This shaft joins a cart's handlebar to its steering arm. If it breaks, the rider cannot steer. 400 a year.

Heights run along its axis from the steering arm's underside:
- Arm: 8 mm thick, with a 19 mm square hole, held by an M12 locknut on a 6 mm washer below. An 8 mm spacer with a 26 mm bore lies on it.
- Lower bearing 6005 (25 mm bore) from 16 to 28; it is fixed endwise and locates the shaft.
- Upper bearing 6006 (30 mm bore) from 107 to 120; it floats.
- A hole of 40 mm in a plastic shell at 153.
- A rubber boot grips the shaft from 474 to 482; its lip is 30.6 mm.
- The handlebar's hub clamps a 30 mm diameter from 532 to 568, with an M8 screw across it, fore and aft, at 554.
- The shaft goes in from above, after the bearings.
- Load: 400 N square to it at 745.

Bending peaks in the upper bearing: 400 N × 632 mm = 253 N m. At 30 mm diameter that is 95 MPa. S355 would yield only near 1,450 N at the grips.

One solid bar avoids any weld or pinned joint between arm and hub. It is turned to 29.98 mm from 28 up to 135, so it slides through the upper bearing without a step at the worst place. Above that it runs out into 32 mm stock over a 10 mm radius, which avoids a notch and leaves most of the length unturned. The hub's end is turned to 30 mm in the same way.

The sharp shoulder that locates the shaft stands on the lower bearing. Bending there has fallen to about 17 N m, or 11 MPa at 25 mm.

The square is milled to 18.95 mm. It starts 0.5 mm above the arm's underside and ends 1 mm above its top, so the nut clamps arm, spacer and bearing ring against the shoulder, not the washer against the shaft. An 8.2 mm cross hole takes the hub's screw.

CAD program (build123d, mm):

```python
"""Column. One bar from the steering arm's square to the hub."""

import math
from build123d import *

Y = Vector(0, 1, 0)
Z = Vector(0, 0, 1)
UP = (Align.CENTER, Align.CENTER, Align.MIN)
SIDES = (1, -1)  # the rider's left, then right
LEAD = 0.5
PIN_HOLE = 8.2
BEARINGS = {6001: (12, 28, 8), 6004: (20, 42, 12), 6005: (25, 47, 12), 6006: (30, 55, 13), 6201: (12, 32, 10), 6202: (15, 35, 11)}
LOWER_BEARING = 16
COLUMN_D = 32
JOURNAL_D = BEARINGS[6006][0]
SHAFT_D = BEARINGS[6005][0]
SEAT_PLAY = 0.02
HUB_AT = 576
COLUMN_END = 568
SHOULDER_AT, BLEND_R, BLENDS_AT = LOWER_BEARING + BEARINGS[6005][2], 10, (135, 532)  # where the turned ends run out into the bar
BAR_RISE = 6
LEVER_T = 8
SHAFT_FLATS = 19
SHAFT_THREAD = 12


def between(a, b, t):
    return tuple(u + (v - u) * t for u, v in zip(a[:3], b[:3]))


def at(origin, z=Z, x=None):
    """A place, by its origin and the way of its axis."""
    return Plane(origin, x_dir=x, z_dir=z).location


def turned(*profile):
    """A profile of (radius, z), turned about z; a third number chamfers that corner."""
    points = []
    for before, p, after in zip(profile[-1:] + profile, profile, profile[1:] + profile[:1]):
        points += [between(p[:2], q[:2], p[2] / math.dist(p[:2], q[:2])) for q in (before, after)] if len(p) == 3 else [p]
    with BuildPart() as part:
        with BuildSketch(Plane.XZ):
            Polygon(*points, align=None)
        revolve(axis=Axis.Z)
    return part.part


def blend(r, z, way):
    """Where a turned end of radius r runs out into the column's bar: the arc's start, end and centre."""
    return (r, z), (COLUMN_D / 2, z + way * math.sqrt(BLEND_R**2 - (BLEND_R + r - COLUMN_D / 2) ** 2)), (r + BLEND_R, z)


BLENDS = [blend((JOURNAL_D - SEAT_PLAY) / 2, BLENDS_AT[0], 1), blend(JOURNAL_D / 2, BLENDS_AT[1], -1)]


def column_blank():
    """It runs through the upper bearing without a step; its shoulder stands on the lower one, where it is hardly bent."""
    thread, seat, (lower, upper) = SHAFT_THREAD / 2, (SHAFT_D - SEAT_PLAY) / 2, BLENDS
    with BuildPart() as column:
        with BuildSketch(Plane.XZ):
            with BuildLine():
                RadiusArc(*lower[:2], BLEND_R)
                Line(lower[1], upper[1])
                RadiusArc(upper[1], upper[0], BLEND_R)
                Polyline(upper[0], (0, BLENDS_AT[1]), (0, BLENDS_AT[0]), lower[0])
            make_face()
        revolve(axis=Axis.Z)
        add(turned((0, -22), (thread, -22, 1.5), (thread, 0.5), (seat, 0.5, LEAD), (seat, SHOULDER_AT), (lower[0][0], SHOULDER_AT, LEAD), lower[0], (0, BLENDS_AT[0])))
        add(turned((0, BLENDS_AT[1]), upper[0], (JOURNAL_D / 2, COLUMN_END, 1), (0, COLUMN_END)))
    return column.part


HUB_SCREWS = [(-22, 0), (BAR_RISE, 0), *((x, s * z) for x, z in ((-14, 22), (23, 16)) for s in SIDES)]  # along the column, along the bar; the first two pin column and bar

with BuildPart() as column:
    add(column_blank())
    with PolarLocations((SHAFT_FLATS - 0.05) / 2 + 5, 4):
        Box(10, 40, LEVER_T + 1, align=UP, mode=Mode.SUBTRACT)
    with Locations(at((0, 0, HUB_AT + HUB_SCREWS[0][0]), Y)):
        Hole(PIN_HOLE / 2)

result = column.part
```
